A robot's arm is pulled along by a toothed belt, and this part fixes the belt to it. The belt is 20 mm wide with 3 mm pitch; its 0.8 mm back lies on a flat shelf of the arm, its 1.1 mm high teeth face up, and each tooth may carry 64 N. With the belt's middle as datum, the shelf has four M4 threads at ±12 mm along the belt and ±14 mm across it, and the returning run passes 29 mm above. The pull can reach 473 N in either direction and reverses between start and stop, in a dry hall; 300 are needed yearly.

Friction alone could creep under a pull that reverses all day, so the clamp grips the teeth. It needs 473 / 64 = 7.4, so at least eight. A length of 36 mm gives twelve grooves and brings the load down to 39 N a tooth.

The grooves lie in a channel 22 mm wide and 0.7 deep. The belt's back is 0.8 thick, so it is squeezed by 0.1 mm before the plate seats on the shelf. The screws then can't crush it further. A 1.5 mm relief on each side, as deep as the grooves, gives the cutter somewhere to run out.

The plate is 36 mm wide to take the screws beside the channel, and 5 mm thick, which leaves 3.2 mm above the grooves. I mill it from 6061 flat bar. At this number a profile die for the grooves wouldn't pay. The upper end edges are chamfered by 2 mm.

CAD program (build123d, mm):

```python
"""X belt clamp, drawn upside down: z = 0 is the face that seats on the shelf, and the upper face lies at z = -5.

x runs along the belt and y across it, from the belt's middle.
"""

import math
from collections import namedtuple
from build123d import *

PX = (1, 0, 0)
PY = (0, 1, 0)
PZ = (0, 0, 1)
NZ = (0, 0, -1)
UP, DOWN = (Align.CENTER, Align.CENTER, Align.MIN), (Align.CENTER, Align.CENTER, Align.MAX)
SIDES = (-1, 1)
LEAD_IN = 0.5
PITCH = {3: 0.5, 4: 0.7, 5: 0.8, 6: 1, 12: 1, 16: 1.5, 25: 1.5, 32: 1.5}
CLEAR = {3: 3.4, 4: 4.5, 5: 5.5, 6: 6.6}
Holes = namedtuple("Holes", "at way d depth kind blind head", defaults=("drill", False, None))
Belt = namedtuple("Belt", "width cord back tooth crest flank rounding flange")
AT3 = Belt(20, 0.2, 0.8, 1.1, 1.5, 25, 0.2, 1.6)  # AT3, steel cord: twelve teeth at 64 N allow 770 N, and the pull peaks at 473 N
BELT_PITCH = 3
X_CLAMP = (36, 36, 5, 4, [(a * 12, b * 14) for a in SIDES for b in SIDES])
CHANNEL_W, CHANNEL_RELIEF, CLAMP_CHAMFER = AT3.width + 2, 1.5, 2
CHANNEL_DEPTH = AT3.back - 0.1  # a clamp squeezes its belt before it seats


def facing(point, way, across=None):
    """A place whose z points along way."""
    return Plane(origin=point, x_dir=across or (PY if abs(way[0]) > 0.5 else PX), z_dir=way).location


def drilled(holes):
    """Diameter and full depth of the drill that comes before the tap or reamer."""
    if holes.kind == "tap":
        return holes.d - PITCH[holes.d], holes.depth + 2.5 * PITCH[holes.d] * holes.blind
    if holes.kind == "ream":
        return round(holes.d - 0.2, 1), holes.depth + holes.blind
    return holes.d, holes.depth


def drill(*patterns):
    for holes in patterns:
        d, depth = drilled(holes)
        with Locations(*[facing(p, holes.way) for p in holes.at]):
            Cylinder(holes.d / 2, holes.depth, align=UP, mode=Mode.SUBTRACT)
            if holes.blind:
                Cylinder(d / 2, depth, align=UP, mode=Mode.SUBTRACT)
                with Locations((0, 0, depth)):
                    Cone(d / 2, 0, d / 2 * math.tan(math.radians(20)), align=UP, mode=Mode.SUBTRACT)
            if holes.head and len(holes.head) == 2:
                Cylinder(holes.head[0] / 2, holes.head[1], align=UP, mode=Mode.SUBTRACT)
            elif holes.head or holes.kind == "ream":
                mouth = holes.head[0] if holes.head else holes.d + 2 * LEAD_IN
                Cone(mouth / 2, holes.d / 2, (mouth - holes.d) / 2, align=UP, mode=Mode.SUBTRACT)


def outline(corners, plane=Plane.XY, inset=0):
    """A sketch through corners (u, v) or (u, v, radius)."""
    with BuildSketch(plane) as sketch:
        Polygon(*[c[:2] for c in corners], align=None)
        for u, v, r in (c for c in corners if len(c) > 2 and c[2]):
            fillet(sketch.vertices().sort_by_distance((u, v, 0))[0], r)
        if inset:
            offset(amount=-inset)
    return sketch.sketch


def rectangle(u, v, r=0):
    return [(u[0], v[0], r), (u[1], v[0], r), (u[1], v[1], r), (u[0], v[1], r)]


def clamp_features(clamp):
    """A belt clamp's outline, the places of its grooves and its screw holes."""
    length, width, thick, screw, places = clamp
    count = length // BELT_PITCH
    return (rectangle((-length / 2, length / 2), (-width / 2, width / 2)), [(k - (count - 1) / 2) * BELT_PITCH for k in range(count)],
            Holes([(x, y, -thick) for x, y in places], PZ, CLEAR[screw], thick))


clamp = X_CLAMP

length, _, thick = clamp[:3]
plan, grooves, holes = clamp_features(clamp)
floor = CHANNEL_DEPTH + AT3.tooth
with BuildPart() as plate:
    extrude(outline(plan), thick, dir=NZ)
    chamfer(plate.faces().sort_by(Axis.Z)[0].edges().filter_by(Axis.Y), CLAMP_CHAMFER)
    Box(length, CHANNEL_W, CHANNEL_DEPTH, align=DOWN, mode=Mode.SUBTRACT)
    with Locations(*[(0, s * (CHANNEL_W - CHANNEL_RELIEF) / 2, 0) for s in SIDES]):
        Box(length, CHANNEL_RELIEF, floor, align=DOWN, mode=Mode.SUBTRACT)
    with BuildSketch(Plane.XZ):
        with Locations(*[(x, -floor) for x in grooves]):
            Trapezoid(AT3.crest + 2 * AT3.tooth * math.tan(math.radians(AT3.flank)), AT3.tooth, 90 - AT3.flank, rotation=180, align=(Align.CENTER, Align.MAX))
    extrude(amount=CHANNEL_W / 2, both=True, mode=Mode.SUBTRACT)
    drill(holes)

result = plate.part
```
